- Turns the upright spindle of a mower's front wheel.
- Driven by a brass pinion: 20 teeth, module 1.25, 20°, axis 37.5 mm away.
- Torque at the spindle: 0.95 Nm rated, 1.9 Nm peak, 90° each way.
- Spindle: 20 mm with two flats, 18 across, that begin at the gear's underside. A sensor ring, bore 20, rests on the gear 8 mm above that.
- When the wheel hangs, spindle and gear sink 6 mm until the gear lies on a fixed tube, 26 mm inside and 31 outside. It may be steered there too, and 6.8 mm of the pinion's teeth still face it.
- Dry inside a closed housing, no regular greasing.
- 6,000 a year.

Running dry against brass suits acetal, and at 6,000 a year the gear is moulded, teeth and all.

The 37.5 mm centre distance and the 20-tooth pinion give 40 teeth, a 50 mm pitch circle and a 2:1 reduction. Its teeth are 0.2 mm thinner than half the pitch, for backlash. At 1.9 Nm the teeth carry 1.9 / 0.025 = 76 N. With the gear dropped and 6.8 mm in mesh, the root sees 76 / (6.8 × 1.25 × 0.39) = 23 MPa, which acetal bears if the roots are rounded. Sharp roots would be notches from which acetal cracks, and so would sharp corners in the recess. The roots therefore have a radius of 0.4 mm, for which the 1.3 mm between two teeth leaves room, and the corners at the foot of the recess one of 0.5 mm. The pinion's tips end 0.3 mm above the bottom of the gap and stay clear of the radius.

The body fills the 8 mm between the spindle's step and the sensor ring. A recess from above leaves a 3 mm web, a hub wall of 2.8 mm and a rim of about 3 mm under the teeth. Walls this even cool together, which keeps the gear round.

The underside stays flat, because it lands on the tube and may turn there. The bore copies the spindle's two flats with 0.04 mm of play on each side, so no key is needed.

The model, in build123d:

```python
"""Steering gear."""

import math
from build123d import *

WALL = 3
SPINDLE_D = 20
SPINDLE_FLAT = 9
MODULE = 1.25
GEAR_TEETH = 40
GEAR_W = 8
TOOTH_ROOT_R = 0.4  # acetal cracks from sharp inside corners
RECESS_R = 0.5


def polar(r, angle):
    return r * math.cos(math.radians(angle)), r * math.sin(math.radians(angle))


def slope(angle):
    return math.tan(math.radians(angle))


def oblong(x0, x1, y0, y1, r=0):
    return [(x1, y0, r), (x1, y1, r), (x0, y1, r), (x0, y0, r)]


def outline(corners, inset=0, z=0):
    """A closed wire through corners (x, y) or (x, y, radius), its sides moved in by inset."""
    points = [Vector(c[0], c[1], z) for c in corners]
    hand = math.copysign(1, sum(a.cross(b).Z for a, b in zip(points, points[1:] + points[:1])))
    turns = []
    for k, (corner, point) in enumerate(zip(corners, points)):
        a, b = (point - points[k - 1]).normalized(), (points[(k + 1) % len(points)] - point).normalized()
        point += Vector(-a.Y - b.Y, a.X + b.X) * (hand * inset / (1 + a.dot(b)))
        angle = math.atan2(a.cross(b).Z, a.dot(b))
        if len(corner) < 3 or not corner[2]:
            turns.append([point])
            continue
        r = max(corner[2] - inset * hand * math.copysign(1, angle), 0.4)
        reach = r * math.tan(abs(angle) / 2)
        turns.append([point - a * reach, point + (b - a).normalized() * r * (1 / math.cos(angle / 2) - 1), point + b * reach])
    edges = []
    for turn, following in zip(turns, turns[1:] + turns[:1]):
        if len(turn) == 3:
            edges.append(Edge.make_three_point_arc(*turn))
        edges.append(Edge.make_line(turn[-1], following[0]))
    return Wire(edges)


def prism(corners, z0, z1, draft=0, inset=0, at=Plane.XY):
    """The outline raised from z0 to z1, narrowing by the draft as it goes."""
    if draft and all(len(c) > 2 and c[2] for c in corners):
        return at * Solid.make_loft([outline(corners, inset, z0), outline(corners, inset + abs(z1 - z0) * slope(draft), z1)], ruled=True)
    solid = Solid.extrude(Face(outline(corners, inset, z0)), (0, 0, z1 - z0))
    if draft:
        solid = solid.draft([f for f in solid.faces() if abs(f.normal_at().Z) < 0.5], Plane((0, 0, z0), z_dir=(0, 0, z1 - z0)), draft)
    return at * solid


def spun(corners, inset=0, angle=360):
    """A section (r, z) turned about z."""
    return Solid.revolve(Plane.XZ * Face(outline(corners, inset)), angle, Axis.Z)


def peg(d, xy, root, tip, draft=0, at=Plane.XY):
    """A round boss or hole of diameter d at its tip, which widens by the draft toward its root."""
    base, length = Plane((xy[0], xy[1], root), x_dir=(1, 0, 0), z_dir=(0, 0, tip - root)), abs(tip - root)
    return at * (Solid.make_cone(d / 2 + length * slope(draft), d / 2, length, base) if draft else Solid.make_cylinder(d / 2, length, base))


def two_flats(d, flat, z0, z1):
    return peg(d, (0, 0), z0, z1) & prism(oblong(-flat, flat, -d, d), z0, z1)


def toothed(teeth, width):
    """A spur gear of 20 degrees with 0.2 of backlash."""
    pitch = MODULE * teeth / 2
    base, tip, root = pitch * math.cos(math.radians(20)), pitch + MODULE, pitch - 1.25 * MODULE

    def half_angle(r):
        pressure = math.acos(min(base / r, 1))
        return math.degrees((math.pi * MODULE / 4 - 0.1) / pitch + slope(20) - math.radians(20) - math.tan(pressure) + pressure)

    radii = [root, pitch - 0.3 * MODULE, tip]
    edges = []
    for k in range(teeth):
        up = [polar(r, 360 * k / teeth - half_angle(r)) for r in radii]
        down = [polar(r, 360 * k / teeth + half_angle(r)) for r in reversed(radii)]
        edges += [Edge.make_three_point_arc(*up), Edge.make_line(up[-1], down[0]), Edge.make_three_point_arc(*down), Edge.make_line(down[-1], polar(root, 360 * (k + 1) / teeth - half_angle(root)))]
    return Solid.extrude(Face(Wire(edges)), (0, 0, width))


with BuildPart() as gear:
    add(toothed(GEAR_TEETH, GEAR_W))
    fillet([e for e in gear.edges().filter_by(Axis.Z) if math.hypot(e.center().X, e.center().Y) < MODULE * GEAR_TEETH / 2], TOOTH_ROOT_R)  # inside the pitch circle lie only the roots' edges
    add([spun([(12.8, GEAR_W), (13, WALL, RECESS_R), (20.3, WALL, RECESS_R), (20.5, GEAR_W)]), two_flats(SPINDLE_D + 0.04, SPINDLE_FLAT + 0.04, 0, GEAR_W)], mode=Mode.SUBTRACT)

result = gear.part
```
